150 times a year we need the link between a counterbalance cylinder's piston rod and the crank pin in a robot's arm. Measured from the pin's centre, the rod's shoulder bears at 108 mm, and its M30 x 2 thread reaches 32 mm further in. The pin carries a cylindrical roller bearing of 70 x 110 x 54 mm, greased through the pin. The fork's faces stand 58.5 mm to each side of the bearing's middle. A bellows is clamped round the part next to the rod's shoulder, by a cuff of Ø62 mm, 9 mm long. The rod pulls with up to 105 kN, is tightened to 120 kN, and swings by about 150° against the arm.

The pull always goes one way and the shape is a ring on a neck, so I cast it in ductile iron and machine only the bearing's side, the bore and the neck's end. The bearing goes in from one side to a shoulder about 6 mm high; a snap ring in a groove of Ø113.5 mm keeps it there. The eye is 78 mm wide and stands over 18 mm clear of the fork on each side.

The neck is about Ø62 mm, so the bellows' cuff grips it directly. Round the M30 thread that leaves 2,300 mm², or 46 MPa at 105 kN. The thread is 36 mm deep, 4 mm more than the rod needs, so the rod locks on its shoulder and not on the thread's end. The eye itself is 180 mm across.

CAD program (CadQuery, mm):

```python
"""Rod eye."""

import cadquery as cq

PITCH = 2
STOCK, LEAD_IN = 4, 1
BEARING_D, BEARING_WIDTH = 110, 54
CUP_GRIP = 0.04
ROD_THREAD = (30, 32)
EYE_R = 90
EYE_NECK = 108
EYE_HALF = 40
EYE_CORE = 96
CLIP = (3.5, 2.6)  # the groove of a snap ring SB: by how much it is wider than the bore, and its width

# The eye, drafted both ways from its middle, with a raised face on top
rim_r, rim_z = EYE_R - 1, EYE_HALF - 2
eye = (
    cq.Workplane("XZ")
    .polyline([
        (0, -rim_z),
        (rim_r, -rim_z),
        (rim_r + rim_z / 30, 0),
        (rim_r, rim_z),
        (62 + (STOCK + 2) / 30, rim_z),
        (62 + STOCK / 30, EYE_HALF),
        (0, EYE_HALF),
    ])
    .close()
    .revolve(360, (0, 0, 0), (0, 1, 0))
    .edges("%CIRCLE")
    .filter(lambda e: abs(e.radius() - rim_r) < 0.01)
    .fillet(8)
)

# The drafted neck, faced at its end
neck_end_r = 31 + 2 * 4 / (EYE_NECK + 4 - 60)
neck = (
    cq.Workplane("XZ")
    .polyline([(-EYE_NECK, 0), (-EYE_NECK, neck_end_r), (-60, 33), (-60, 0)])
    .close()
    .revolve(360, (0, 0, 0), (1, 0, 0))
)

# The cast hole, the bearing seat with its lead-in, and the clip groove
seat_r = (BEARING_D - CUP_GRIP) / 2
groove_r = (BEARING_D + CLIP[0]) / 2
seat_z = BEARING_WIDTH / 2
bore = (
    cq.Workplane("XZ")
    .polyline([
        (0, -60),
        (EYE_CORE / 2 + 60 / 35, -60),
        (EYE_CORE / 2 + seat_z / 35, -seat_z),
        (seat_r, -seat_z),
        (seat_r, seat_z),
        (groove_r, seat_z),
        (groove_r, seat_z + CLIP[1]),
        (seat_r, seat_z + CLIP[1]),
        (seat_r, EYE_HALF - LEAD_IN),
        (seat_r + LEAD_IN, EYE_HALF),
        (seat_r + LEAD_IN, EYE_HALF + STOCK),
        (0, EYE_HALF + STOCK),
    ])
    .close()
    .revolve(360, (0, 0, 0), (0, 1, 0))
)

rod_thread = (
    cq.Workplane("YZ", origin=(-EYE_NECK - 2, 0, 0))
    .circle(ROD_THREAD[0] / 2)
    .extrude(2 + ROD_THREAD[1] + 4 + 2 * PITCH)
)

result = eye.union(neck).cut(bore).cut(rod_thread)
```
